An actuator hangs from its machine by this eye, which passes 2,000 N in both directions and 3,000 N in a jam.

- Machine side: a half-inch pin in a fork 25 mm wide, whose fingers are rounded to 10 mm about the pin.
- Actuator side: a cast aluminium cover with a flat boss 27 mm across. Its outer face is the datum.
- The hole through the boss is 9.5 mm long and 16 mm across, with two flats 13 mm apart. The flats are square to the pin's axis.
- The hole's mouth is opened to 18.3 mm, 2.1 mm deep, for an O-ring 16 x 1.5.
- Inside, a washer 2.5 mm thick and an M12x1.5 nut 6 mm high, tightened to 25 N m with threadlocker.
- The screw's end turns 20 mm inside the datum and must not be touched.

The eye must not turn or work loose, and lives in mud and road salt. 3,000 a year.

Mud and salt ask for stainless steel, and 303 turns freely, so the eye comes from round bar. It stays round, 24 mm across, which fits the 25 mm fork without milled cheeks. The 13 mm cross hole sits 11.5 mm from the boss and clears the fork's fingers by 1.5 mm. At the hole about 156 mm² remains, so 3,000 N gives 19 MPa.

Behind the shoulder a pilot of 15.94 mm fills the cover's hole. Two flats 12.94 mm apart stop it from turning and set the cross hole's angle. They end 1.9 mm short of the shoulder, because the O-ring needs a round neck to seal on.

The M12 thread ends in a 9.7 mm relief, the weakest section. 25 N m gives about 10 kN of preload, or 135 MPa there. That exceeds any pull from the machine, so the shoulder never lifts. Threadlocker keeps the nut from backing off. The stub is 19 mm long and stops 1 mm short of the screw.

The part in build123d (millimetres):

```python
"""Rear eye. z runs from the thread's end, at 0, toward the eye; the datum, the boss's outer face, lies at z = 19."""

from build123d import *

LEAD_IN = 0.5
RELIEF_DEPTH, RELIEF_W = 1.15, 3
EYE_HOLE = 13
EYE_SINK = 15
EYE_D, EYE_L, EYE_HOLE_AT, EYE_EDGE = 24, 23, 11.5, 1.5
EYE_THREAD, EYE_STUB, EYE_PILOT_D, EYE_PILOT_L, EYE_FLATS, EYE_PLAY = 12, 19, 16, 8.5, 13, 0.06
EYE_NECK = 1.9
EYE_STEPS = [(EYE_THREAD, EYE_STUB - EYE_PILOT_L - RELIEF_W, 1, 0), (EYE_THREAD - 2 * RELIEF_DEPTH, RELIEF_W, 0, 0),
             (EYE_PILOT_D - EYE_PLAY, EYE_PILOT_L, LEAD_IN, 0), (EYE_D, EYE_L, 0.3, EYE_EDGE)]


def contour(steps):
    """The corners (radius, z) of a stepped, chamfered round piece."""
    points, z = [], 0
    for d, length, front, rear in steps:
        r = d / 2
        points += [(r - front, z), (r, z + front)] if front else [(r, z)]
        z += length
        points += [(r, z - rear), (r - rear, z)] if rear else [(r, z)]
    return points


def half_section(points):
    with BuildSketch(Plane.XZ) as s:
        Polygon(*points, align=None)
    return s.sketch


def turned(steps, bore=0, mouth=0.3):
    """Half section of a turned piece, with a chamfered bore through it if one is given."""
    outside = contour(steps)
    end, r = outside[-1][1], bore / 2
    inside = [(r + mouth, end), (r, end - mouth), (r, mouth), (r + mouth, 0)] if bore else [(0, end), (0, 0)]
    return half_section(outside + inside)


def both_sides(right):
    return right + [(-x, y) for x, y in reversed(right)]


def pin_hole(across, z):
    """An eye's cross hole, countersunk on both sides."""
    r, sink, half = EYE_HOLE / 2, EYE_SINK / 2, across / 2
    with BuildPart() as p:
        with BuildSketch(Plane.XY.offset(z)):
            Polygon(*both_sides([(half, 0), (half, sink), (half - sink + r, r)]), align=None)
        revolve(axis=Axis((0, 0, z), (1, 0, 0)))
    return p.part


OUTWARD = (Align.MIN, Align.CENTER, Align.MIN)

with BuildPart() as p:
    revolve(turned(EYE_STEPS), Axis.Z)
    with PolarLocations((EYE_FLATS - EYE_PLAY) / 2, 2):
        Box(EYE_D, EYE_D, EYE_STUB - EYE_NECK, align=OUTWARD, mode=Mode.SUBTRACT)
    add(pin_hole(EYE_D, EYE_STUB + EYE_L - EYE_HOLE_AT), mode=Mode.SUBTRACT)

result = p.part
```
